- Connects a customer's 3.175 mm tube to a gas trap and holds the trap's filter; 8,000 a year.
- Trap side: a parallel Rp 1/4 port (13.16 × 1.337 mm), 12 mm deep, in an aluminium neck 19 mm across. Sealed with PTFE tape, no rubber.
- Filter: a sintered steel disc, 8 × 3 mm, at the trap end. Gas should reach most of its face.
- Tube side: a bought 5/16-20 UN nut and two ferrules. The front ferrule is 6 mm across, with a 3.7 mm nose tapering 16° a side; it must close nose first. Once tightened, the nut covers the last 7 mm of this part.
- The tube needs a positive stop.
- For shipping, a plug with a 4.4 mm ball nose seals in the same mouth under 1.3 kN.
- A spanner must hold this part while the nut turns.
- 17 bar, up to 100 °C, 7 L/min.

Two threads, a spanner grip and a concentric gas way make this a turned part. Brass C360 cuts fast, and 9/16 in hexagon bar brings the spanner flats with it.

The port is parallel, so the taper goes here: R 1/4, threaded for 10 mm. It wedges at about 8.7 mm, with a turn in hand and 3.3 mm left in the port.

The filter seat is 7.97 mm, a 0.03 mm press fit, and ends on a step. Behind it, a 6.5 mm chamber feeds the disc's face and narrows to a 2.3 mm bore.

At the tube end, a 20° cone is blunter than the 16° ferrule, so the nose bites first. It opens to 5.2 mm, wide enough to seat the plug's ball on a 4.1 mm ring. The 3.27 mm socket ends in a floor 6.2 mm down that stops the tube. Cone and socket are bored in one pass, to share an axis. The 8.6 mm stub keeps the tightened nut about 1.6 mm off the hexagon; a 2 mm relief ends its thread.

The model, in FreeCAD:

```python
"""Fitting."""

from math import cos, radians, sin, tan
import FreeCAD as App
import Part
from FreeCAD import Vector

DRILL_POINT = 118
POINT_SLOPE = tan(radians(DRILL_POINT / 2))
EDGE_BREAK = 0.3
PIPE_D = 13.16
PIPE_GAUGE_L = 6
PIPE_TAPER = 1 / 16
PIPE_L = 14.2
PIPE_THREAD_L = 10
HEX_AF, HEX_L = 14.29, 6.2  # 9/16 in across flats
HEX_CHAMFER_ANGLE = 30
STUB_D = 7.94
STUB_L = 8.6
RELIEF_D, RELIEF_L = 6.2, 2
THREAD_CHAMFER = 0.9
SOCKET_D, SOCKET_L = 3.27, 6.2  # takes tube of 3.175
CONE_D, CONE_ANGLE = 5.2, 20
BORE_D = 2.3
FRIT_D, FRIT_L, FRIT_TIGHT = 8, 3, 0.03  # pressed against a step
FRIT_SEAT_D = FRIT_D - FRIT_TIGHT
PLENUM_D, PLENUM_L = 6.5, 4  # spreads the gas over the frit
FITTING_L = PIPE_L + HEX_L + STUB_L


def pipe_d(z):
    """The pipe thread's major diameter at z from the fitting's tip."""
    return PIPE_D + (z - PIPE_GAUGE_L) * PIPE_TAPER


def hexagon(across_flats, start, length):
    """A spanner hexagon with its corners turned off at both ends."""
    r = across_flats / 2
    end = start + length
    corner_r = r / cos(radians(30))
    points = [Vector(corner_r * cos(radians(60 * i)), corner_r * sin(radians(60 * i)), start)
              for i in range(6)]
    solid = Part.Face(Part.makePolygon(points + points[:1])).extrude(Vector(0, 0, length))
    face_r = r - EDGE_BREAK
    wide_r = face_r + length / tan(radians(HEX_CHAMFER_ANGLE))
    solid = solid.common(Part.makeCone(face_r, wide_r, length, Vector(0, 0, start)))
    return solid.common(Part.makeCone(face_r, wide_r, length, Vector(0, 0, end), Vector(0, 0, -1)))


fitting = Part.makeCone(pipe_d(0) / 2, pipe_d(PIPE_THREAD_L) / 2, PIPE_THREAD_L)
fitting = fitting.multiFuse([
    Part.makeCylinder(pipe_d(PIPE_THREAD_L) / 2, PIPE_L - PIPE_THREAD_L,
                      Vector(0, 0, PIPE_THREAD_L)),
    hexagon(HEX_AF, PIPE_L, HEX_L),
    Part.makeCylinder(RELIEF_D / 2, RELIEF_L, Vector(0, 0, PIPE_L + HEX_L)),
    Part.makeCylinder(STUB_D / 2, STUB_L - RELIEF_L, Vector(0, 0, PIPE_L + HEX_L + RELIEF_L)),
]).removeSplitter()
rims = sorted(fitting.Edges, key=lambda e: e.CenterOfMass.z)
fitting = fitting.makeChamfer(THREAD_CHAMFER, [rims[0], rims[-1]])

# Gas way: frit seat, plenum, bore, tube socket and ferrule cone
fitting = fitting.cut(Part.makeCylinder(FRIT_SEAT_D / 2, FRIT_L))
tip_edges = [e for e in fitting.Edges if abs(e.CenterOfMass.z) < 1e-4]
fitting = fitting.makeChamfer(EDGE_BREAK, [min(tip_edges, key=lambda e: e.Length)])
top = Vector(0, 0, FITTING_L)
down = Vector(0, 0, -1)
for tool in (
    Part.makeCylinder(PLENUM_D / 2, PLENUM_L),
    Part.makeCone(PLENUM_D / 2, 0, PLENUM_D / 2 / POINT_SLOPE, Vector(0, 0, PLENUM_L)),
    Part.makeCylinder(BORE_D / 2, FITTING_L),
    Part.makeCylinder(SOCKET_D / 2, SOCKET_L, top, down),
    Part.makeCone(CONE_D / 2, 0, CONE_D / 2 / tan(radians(CONE_ANGLE)), top, down),
):
    fitting = fitting.cut(tool)

result = fitting.removeSplitter()
Part.show(result)
```
